Each of a rover's four wheel drives needs a piece that joins a bought gearhead to a bearing housing. That makes eight a year. The datum is the housing's end face on the axle, with lengths running toward the motor.

- The housing ends in a 47.96 mm spigot, 1.7 mm long, behind which it is 51 mm across. Four holes for M3 screws lie on a 43 mm circle.
- A bearing 0.2 mm inside that face has an outer ring, 24.4 to 32 mm across, that doesn't turn but slides in its bore, and that this piece must retain. Its inner ring, 23.8 mm across, turns.
- The wheel shaft, 20 mm across, stands out 2 mm. The bottom of its socket lies 19.5 mm inside the housing. With its bearings, the shaft can slide 0.2 mm from there toward the motor.
- The gearhead is 42 mm across. It has a pilot 24.96 × 2 mm, four M4 threads on a 35 mm circle, and an output shaft 24 mm long.
- It must carry 15 N m, and a motor unit of 0.67 kg shaken at 15 g.
- It works inside a dry, closed box.

The piece must keep gearhead and bearings on one axis, so I turn both registers in one chucking, from aluminium 6061-T6.

The output shaft sets the thickness. With 5 mm between the faces, its tip stops 0.5 mm short of the socket's bottom, and 1 mm stays between the gearhead's pilot and the turning shaft. When the shaft slides its 0.2 mm toward the motor, 0.3 and 0.8 mm are left.

One 25 mm bore serves three ends. It centres the gearhead, lets the bearing's inner ring and the shaft turn free, and leaves a shoulder that stops the outer ring.

The M4 screws are countersunk, since the housing closes over their heads. Four M3 threads go right through, between them. At 15 N m each M3 screw would take 15,000 / (4 × 21.5) = 174 N in shear, and each M4 214 N. A 1.5 mm rim with a 48 mm register slips over the housing's spigot and stops short of its shoulder, so the flat faces meet first.

The part in FreeCAD (millimetres):

```python
"""Motor adapter. Z runs outward along the axle from the rover's middle: the housing's end face lies at z = 157, and the motor toward lower z."""

import math
import FreeCAD as App
import Part
from FreeCAD import Vector

CLEAR = {2: 2.2, 3: 3.4, 4: 4.5}
TAP_DRILL = {2: 1.6, 3: 2.5, 4: 3.3}
SINK = {3: 6.8, 4: 9.2}
GEAR_FACE = 152
GEAR_PILOT = 25
GEAR_CIRCLE = 35
FLANGE_D, FLANGE_CIRCLE, ADAPTER_T, REGISTER_D, REGISTER_H = 51, 43, 5, 48, 1.5
LEAD_IN = 0.5
HOUSING_AT = GEAR_FACE + ADAPTER_T


def circle_of(diameter, count, start=0):
    return [(diameter / 2 * math.cos(a), diameter / 2 * math.sin(a)) for a in (math.radians(start + 360 * k / count) for k in range(count))]


def half_section(points):
    """The half section of a turned piece from (diameter, z) corners, to be revolved about Z."""
    corners = [Vector(d / 2, 0, z) for d, z in points]
    return Part.Face(Part.makePolygon(corners + corners[:1]))


def tapped(part, holes):
    """Cuts tapped holes, each (mouth, direction, size, depth of thread, depth of drill)."""
    for mouth, direction, size, thread, drill in holes:
        part = part.cut(Part.makeCylinder(size / 2, thread, Vector(*mouth), Vector(*direction)))
        if drill > thread:
            part = part.cut(Part.makeCylinder(TAP_DRILL[size] / 2, drill, Vector(*mouth), Vector(*direction)))
    return part


C = LEAD_IN
RIM_AT = HOUSING_AT + REGISTER_H
ADAPTER_SCREWS = circle_of(FLANGE_CIRCLE, 4)
GEAR_SCREWS = circle_of(GEAR_CIRCLE, 4, 45)
ADAPTER_PROFILE = [(GEAR_PILOT + C, GEAR_FACE), (FLANGE_D - 2 * C, GEAR_FACE), (FLANGE_D, GEAR_FACE + C), (FLANGE_D, RIM_AT), (REGISTER_D + C, RIM_AT),
                   (REGISTER_D, RIM_AT - C / 2), (REGISTER_D, HOUSING_AT), (GEAR_PILOT, HOUSING_AT), (GEAR_PILOT, GEAR_FACE + C / 2)]
ADAPTER_TAPS = [((x, y, HOUSING_AT), (0, 0, -1), 3, ADAPTER_T, ADAPTER_T) for x, y in ADAPTER_SCREWS]

adapter = half_section(ADAPTER_PROFILE).revolve(Vector(0, 0, 0), Vector(0, 0, 1), 360)
adapter = tapped(adapter, ADAPTER_TAPS)
for x, y in GEAR_SCREWS:
    mouth = Vector(x, y, HOUSING_AT)
    adapter = adapter.cut(Part.makeCylinder(CLEAR[4] / 2, ADAPTER_T, mouth, Vector(0, 0, -1)))
    adapter = adapter.cut(Part.makeCone(SINK[4] / 2, 0, SINK[4] / 2, mouth, Vector(0, 0, -1)))

result = adapter
Part.show(result)
```
